Four of these hold the foam hull of a toy quadcopter on its plastic frame, so 480,000 are needed a year. With z = 0 at the frame, each stands in a round cup, 3.8 mm wide at its floor and 1 mm deep, where a 1.7 x 6 mm screw comes up through a 1.2 mm floor; the flat underside of the foam lies at z = 9, inside a foam collar 15.2 mm wide and 1.5 mm deep. In a 1 m fall the hull and canopy, 39 g at an estimated 57 g of deceleration, put 22 N on the frame; allow 30 N on a single piece, pushing or pulling.

Foam is weak, so the load has to be spread. A 14 mm pad, 1.1 mm thick, is glued to the foam with hot melt. Over its 150 mm², 30 N is only 0.2 MPa, and the pad fits the collar with 0.6 mm of play all round.

A stem of 3.7 mm drops into the cup. The screw forms its own thread in a 1.3 mm pilot, with 4.8 mm engaged. The pilot runs right through, so a plain core pin makes it.

Four ribs in a cross, 1.1 mm thick, run from the stem to near the pad's rim. They keep the thin pad from bending away from the glue at its edge.

ABS suits the thread and the glue. The piece parts at the pad's glued face, and the stem and the ribs' flanks below it taper toward the foot. The ribs' outer ends do too: over the last 0.4 mm up to the pad they widen from 6 to 6.05 mm off the axis. Drawn in to 5.95 mm there, they would make an undercut of 0.05 mm that catches in the mould; widened, they let it open without slides.

CAD program (build123d, mm):

```python
"""Foam anchor."""

from math import radians, tan
from build123d import *

DOWN = (Align.CENTER, Align.CENTER, Align.MAX)
DRAFT = 1  # moulded plastics
FINE_DRAFT = 0.6  # slim tubes and ribs
DECK_TOP = 57
FOAM_WALL = 3
CEILING = DECK_TOP - FOAM_WALL
PILOT = 1.3
BOSS_D = 3.7
ANCHOR_D = 14
ANCHOR_PAD = 1.1
ANCHOR_Z = 45
TOWER_CUP = 1


def slope(angle, run):
    return run * tan(radians(angle))


def boss(at, z, high, d=BOSS_D):
    """A drafted boss that stands on z, or hangs from it."""
    return Solid.make_cone(d / 2 + slope(DRAFT, abs(high)), d / 2, abs(high), Plane((*at, z), z_dir=(0, 0, high)))


high = CEILING - ANCHOR_Z
with BuildPart() as gusset:
    with BuildSketch(Plane.XZ):
        half = [(BOSS_D / 2 - 0.3, TOWER_CUP + 2), (ANCHOR_D / 2 - 1, high - ANCHOR_PAD - 0.4), (ANCHOR_D / 2 - 0.95, high - ANCHOR_PAD)]  # the ends widen up to the pad, to leave the mould
        Polygon(*half, *[(-x, z) for x, z in reversed(half)], align=None)
    extrude(amount=ANCHOR_PAD, both=True)
    with BuildSketch(Plane.XY.offset(high)):
        Rectangle(ANCHOR_D, ANCHOR_PAD)
    extrude(amount=-high, taper=FINE_DRAFT, mode=Mode.INTERSECT)
with BuildPart() as anchor:
    with Locations((0, 0, high)):
        Cylinder(ANCHOR_D / 2, ANCHOR_PAD, align=DOWN)
    add(boss((0, 0), high - ANCHOR_PAD, ANCHOR_PAD - high))
    with PolarLocations(0, 2, 0, 180):
        add(gusset.part)
    Hole(PILOT / 2)

result = anchor.part
```
